A toothed belt, AT5 and 50 mm wide with teeth 1.2 mm high, turns back round this pulley at the far end of a linear module, its two spans 63.7 mm apart at the cords. The pulley runs at up to 600 rpm inside a 68 mm bore, in two ball bearings of 40 mm bore and 9 mm width whose inner faces lie 28 mm either side of its middle; a loose guide ring, 2.25 mm long at its hub, fits between each bearing and the toothed part. The belt loads it with up to 3.9 kN, in a dry hall with some dust, and 600 are made a year.

The spans' distance fixes the teeth: 63.7 × π / 5 = 40. The belt rests on the tooth tips, so they set its pitch. I hob the grooves 1.25 mm deep, just clear of the belt's teeth, and then turn the tips to 62.44 mm, true to the journals.

Pulley and journals are one piece of 6061-T6 bar. The toothed part is 51.5 mm long, which leaves the belt 0.75 mm to each side and puts its shoulders 2.25 mm from the bearings, where the guide rings go. The journals are 40.01 mm, a light press in the bearings, and end 0.5 mm beyond them.

An 18 mm bore goes right through. Half the load, 1.95 kN, acts 6.75 mm from the shoulder and bends the journal with only about 2 MPa. Black anodising protects the teeth from wear.

The part in build123d (millimetres):

```python
"""Idler pulley."""

import math
from build123d import *

LEAD_IN = 0.5  # chamfer of the bore and the journals
PITCH = 5
TEETH = 40
LEAD = PITCH * TEETH
PITCH_R = LEAD / (2 * math.pi)
PULLEY_R = PITCH_R - 0.61  # over the teeth, to the AT5 standard: js8, true to the journals within 0.05
BELT_FLANK = 25
GROOVE_DEPTH, GROOVE_FLOOR = 1.25, 2.7
BEARING_D, BEARING_B, BEARING_Y = 40, 9, 28  # 16008, and its inner face
CIRCLIP_Y = BEARING_Y + BEARING_B  # the bearing's outer face, from the pulley's middle
FACE_W, PULLEY_BORE = 51.5, 18
JOURNAL_D = BEARING_D + 0.01  # k5
JAW_D = 39.8
JAW_L = 12.5
JAW_ANGLE = 45
JAW_LEAD = 1
PULLEY_JAWS, HUB_JAWS = (0, 120, 240), (60, 180, 300)  # directions of a coupling's jaws, in degrees; this pulley has none
PETALS = 2 * len(HUB_JAWS)
PETAL_ANGLE = 360 / PETALS - JAW_ANGLE
HUB_D = 40
Z = Vector(0, 0, 1)


def polar(r, angle):
    return r * math.cos(math.radians(angle)), r * math.sin(math.radians(angle))


def wedges(d, angle, middles):
    """Triangles that spread from the axis to beyond d."""
    with BuildSketch() as flat:
        for middle in middles:
            Polygon((0, 0), polar(d, middle - angle / 2), polar(d, middle + angle / 2), align=None)
    return flat.sketch


def cut_jaws(root, middles):
    """Leaves a coupling's jaws standing on z = root, with a lead-in along each flank."""
    gaps = wedges(HUB_D, JAW_ANGLE + 2 * PETAL_ANGLE, [middle + JAW_ANGLE + PETAL_ANGLE for middle in middles])
    extrude(Plane.XY.offset(root) * gaps, amount=JAW_L, dir=Z, mode=Mode.SUBTRACT)
    for flank in (middle + s * JAW_ANGLE / 2 for middle in middles for s in (-1, 1)):
        with BuildSketch(Plane.YZ.rotated((0, 0, flank)).shift_origin((0, 0, root + JAW_L))) as lead:
            RegularPolygon(JAW_LEAD, 4)
        extrude(lead.sketch, amount=HUB_D, mode=Mode.SUBTRACT)


def turned(outline):
    """A round body from its half section, as (radius, z) corners."""
    with BuildPart() as body:
        with BuildSketch(Plane.XZ):
            with BuildLine():
                Polyline(*outline, close=True)
            make_face()
        revolve(axis=Axis.Z)
    return body.part


def pulley_outline(jaws):
    """Half section of a pulley's journal from its shoulder to the bore, as (radius, z)."""
    seat, bore = JOURNAL_D / 2, PULLEY_BORE / 2
    if jaws:
        tip, r = CIRCLIP_Y + JAW_L, JAW_D / 2
        nose = [(seat, CIRCLIP_Y - LEAD_IN), (r, CIRCLIP_Y), (r, tip - LEAD_IN), (r - LEAD_IN, tip)]
    else:
        tip = CIRCLIP_Y + LEAD_IN
        nose = [(seat, CIRCLIP_Y), (seat - LEAD_IN, tip)]
    return [(seat, FACE_W / 2), *nose, (bore + LEAD_IN, tip), (bore, tip - LEAD_IN)]


def pulley_section():
    """Turned tips and hobbed grooves, to the AT5 standard."""
    rise = GROOVE_DEPTH + 0.5
    mouth = GROOVE_FLOOR / 2 + rise * math.tan(math.radians(BELT_FLANK))
    with BuildSketch() as section:
        Circle(PULLEY_R)
        with PolarLocations(PULLEY_R - GROOVE_DEPTH, TEETH):
            Polygon((0, -GROOVE_FLOOR / 2), (rise, -mouth), (rise, mouth), (0, GROOVE_FLOOR / 2), align=None, mode=Mode.SUBTRACT)
        Circle(PULLEY_BORE / 2, mode=Mode.SUBTRACT)
    return section.sketch


def journal(jaws):
    with BuildPart() as end:
        add(turned([*pulley_outline(jaws), (PULLEY_BORE / 2, FACE_W / 2)]))
        if jaws:
            cut_jaws(CIRCLIP_Y, PULLEY_JAWS)
    return end.part


jaws = False

end = journal(jaws)
with BuildPart() as wheel:
    extrude(pulley_section(), amount=FACE_W / 2, both=True)
    add([end, Rot(180, 0, 0) * end])

result = wheel.part
```
